- Fixes the end of a strap to a metal plate, at six places on a wearable walking machine: 240 a year.
- Straps: 25 and 38 mm webbing, 2 mm thick, over the feet; 50 mm padded strap, 4 mm thick, over the shoulders.
- Every place has two M4 threads in the plate, 14 mm apart across the strap. The strap has matching holes.
- At the feet the thread centres lie 9 mm from the plate's edge, and the clamp must not stick out past it.
- Load: a shoulder strap may carry half of the 34 kg machine. Doubled for a jolt, that is 330 N along the strap.
- Shoes and hands rub against it.

Three strap widths share one screw spacing, so one clamp can serve all six places. It is 38 mm long: the full width of the middle strap, more than the narrow one, and three quarters of the padded one.

Across that it measures 14 mm, 7 mm either side of the screws, which keeps it 2 mm inside the plate's edge at the feet. An M4 button head, 7.6 mm across, sits fully on it.

The screws go through the strap, so it cannot creep out; at 330 N each takes 165 N. The clamp's job is to press the webbing flat round the holes and stop them from tearing. Its 3 mm thickness keeps the ends from lifting.

It is laser-cut from 6061 sheet with two plain 4.5 mm holes and 4 mm corners, then tumbled so that the edges don't cut webbing or fingers, and anodised.

CAD program (CadQuery, mm):

```python
"""Strap clamp."""

import cadquery as cq

CLEAR = {3: 3.4, 4: 4.5, 5: 5.5, 6: 6.6, 8: 9}
SHEET = 3
STRAP_CLAMP = (38, 14)
STRAP_BOLT = 7

STRAP_BOLTS = [(-STRAP_BOLT, 0), (STRAP_BOLT, 0)]


def two_hole_plate(length, width, d):
    return (
        cq.Workplane("XY")
        .box(length, width, SHEET, centered=(True, True, False))
        .edges("|Z")
        .fillet(4)
        .faces(">Z")
        .workplane(origin=(0, 0, SHEET))
        .pushPoints(STRAP_BOLTS)
        .hole(d)
    )


def make_strap_clamp():
    """Clamps the end of a strap to a plate."""
    return two_hole_plate(*STRAP_CLAMP, CLEAR[4])


result = make_strap_clamp()
```
